Inside a hollow wedge-shaped toy module, one piece must line a lace hole, hold magnets and add weight. The module bends a sitting figure forward, and weight near its back face steadies it: aim for 20 g or more.

Datum: middle of the back face, z toward the 30 degree nose, x across the sloping flanks.
- Shell: flanks 31 mm apart at z = 0, sharp nose at z = 58, walls 1.7; 22.6 between the flat sides. A 1 mm rib on each flank at y = 9 reaches in to x = ±10.3.
- Lid: spigot up to z = 3; central boss 9.6 across and 8.05 high. Its 7 mm ball must be stopped at z = 8.2.
- Lace hole along x at y = 4, z = 19, for a 3.5 mm lace, sealed at both flanks.
- Two more 7 mm balls at x = ±4.4, z = 25, free to turn, must stay put during assembly. The shell's flanks are hollowed for them, down to 0.8 mm of wall.
- It must not attract magnets. 10,000 a year.

Weight without magnetism points to zinc: about 3.75 cm³ × 6.6 = 25 g, where ABS would give 4 g. Die casting suits the shape, since everything runs along x and draws that way with 1 degree of draft outside and 2 in the holes.

Most of the metal is a yoke near the back, 21 mm wide, from z = 3.15 to 12. It straddles the lid's boss with 0.3 mm a side and stops the ball at 8.2. The gap's two upper corners are rounded by 0.4 mm, which clears the boss's sharp rim by 0.13 mm; the 0.8 mm of the other corners would bite 0.02 mm into it. A 1.6 mm stem joins it to the lace tube, 7.3 mm across with a 4.2 mm bore at the middle.

Beyond the tube, two cups sit back to back with a 1.4 mm divider. Their balls draw each other against it and so hold themselves in during assembly.

The ends follow the flanks with 0.05 mm for glue. Notches at the yoke's ends clear the shell's ribs, on one side only, so the liner cannot go in reversed. Their side walls, up to 2.8 mm deep, have 1 degree of draft too; straight ones would drag on the die.

The part in CadQuery (millimetres):

```python
"""Wedge liner. The bore's tube, with a yoke that shuts the lid's boss, and a cup on each side for a flank magnet.
The two balls draw each other onto the divider, and so stay in their cups while the liner goes into the shell.
Blocks and tails, named below, are other modules of the kit; a wedge's main face is its back face."""

from math import cos, radians, sin, tan
import cadquery as cq

SIDE = 30.0                                   # edge of the hexagon that two blocks make
THICK = 26.0
EDGE_R = 1.5
WALL = 1.7                                    # blocks, wedges and seats: 21 MPa under a thumb's 110 N
RIB = 1.0
PLAY = 0.15
BOND = 0.05                                   # glue line that fixes and seals each end of a liner
SPIGOT_H = 1.5
OVERRUN = 1.0                                 # how far a feature runs on into its neighbour
SMALL_BALL = 7.0                              # N52, in wedges and tails: 5.6 N on a block's ball, 4.3 N between wedge and tail
SKIN = 0.8
BALL_PLAY = 0.4                               # lets a ball turn its poles to any neighbour
BOSS_WALL = 1.1
SMALL_POCKET = SMALL_BALL + BALL_PLAY
SMALL_BALL_IN = SKIN + SMALL_BALL / 2
SMALL_BOSS_D = SMALL_POCKET + 2 * BOSS_WALL
SMALL_CAGE_H = SKIN + SMALL_POCKET            # face to what stops a small ball
CAGE_L = 12.0
TUBE_OD, TUBE_WAIST = 7.0, 4.2
NOSE = 30                                     # degrees
WEDGE_L = 2 * SIDE * cos(radians(NOSE / 2))
WEDGE = (4 * SIDE * sin(radians(NOSE / 2)), WEDGE_L, 90 - NOSE / 2)
WEDGE_SEAT = 33.0                             # sharp nose to the magnet of a long face
WEDGE_BORE_Y, WEDGE_BORE_Z = 4.0, 19.0
YOKE_W, YOKE_TOP, STEM_T = 21.0, 12.0, 1.6    # the yoke over the back's magnet, and the stem from it to the tube
DIVIDER_T = 1.4                               # between the cups of the two flank magnets
CAST_DRAFT, CORE_DRAFT, CAST_R = 1, 2, 0.8    # degrees outside and inside; corner radius
GAP_R = 0.4                                   # the yoke's corners over the lid's boss: CAST_R would bite into its rim
WEDGE_KEY_X, WEDGE_KEY_Y = 10.3, 9.0          # a rib on each flank lets the liner in one way only


def mouth(start, diameter):
    """A hole that is drafted for its core, such as one end of a stringing bore: from that point toward +x."""
    return cq.Workplane("YZ", origin=start).circle(diameter / 2).extrude(2 * SIDE, taper=-CORE_DRAFT)


flank = radians(WEDGE[2])
cups = WEDGE_L - WEDGE_SEAT * sin(flank) - SMALL_BALL_IN * cos(flank)
foot = EDGE_R + SPIGOT_H + PLAY

section = (
    cq.Sketch()
    # yoke
    .push([(0, (foot + YOKE_TOP) / 2)])
    .rect(YOKE_W, YOKE_TOP - foot)
    .push([(0, SMALL_CAGE_H / 2)])
    .rect(SMALL_BOSS_D + 4 * PLAY, SMALL_CAGE_H, mode="s")
    .reset()
    .vertices(">>Y[1]")
    .fillet(GAP_R)
    .reset()
    .vertices("<Y or >Y")
    .fillet(CAST_R)
    # stem, tube and cups
    .push([(WEDGE_BORE_Y, (YOKE_TOP + WEDGE_BORE_Z) / 2)])
    .rect(STEM_T, WEDGE_BORE_Z - YOKE_TOP)
    .push([(WEDGE_BORE_Y, WEDGE_BORE_Z)])
    .circle(TUBE_OD / 2 + PLAY)
    .push([(0, cups)])
    .circle(SMALL_BOSS_D / 2)
    .reset()
    .clean()
    .vertices(cq.selectors.BoxSelector((0, YOKE_TOP - 0.5, -1), (WEDGE_BORE_Y + STEM_T, cups - 1, 1)))
    .fillet(CAST_R)
    .reset()
)

# the room between the wedge's flanks
half = WEDGE[0] / 2 - (WALL + BOND) / sin(flank)
room = (
    cq.Workplane("XZ")
    .polyline([(-half, 0), (half, 0), (0, half * tan(flank))])
    .close()
    .extrude(THICK, both=True)
)

liner = (
    cq.Workplane("YZ")
    .placeSketch(section)
    .extrude(SIDE / 2, both=True, taper=CAST_DRAFT)
    .intersect(room)
)

key = (  # clears the shell's key
    cq.Workplane("YZ", origin=(WEDGE_KEY_X - 2 * PLAY, WEDGE_KEY_Y, 0))
    .rect(4 * RIB, 2 * (YOKE_TOP + OVERRUN))
    .extrude(CAGE_L, taper=-CAST_DRAFT)
)
cup = mouth((DIVIDER_T / 2, 0, cups), SMALL_POCKET - PLAY).faces("<X").edges().fillet(CAST_R)
bore = mouth((0, WEDGE_BORE_Y, WEDGE_BORE_Z), TUBE_WAIST)

for tool in (key, cup, bore):
    liner = liner.cut(tool).cut(tool.mirror("YZ"))

result = liner
```
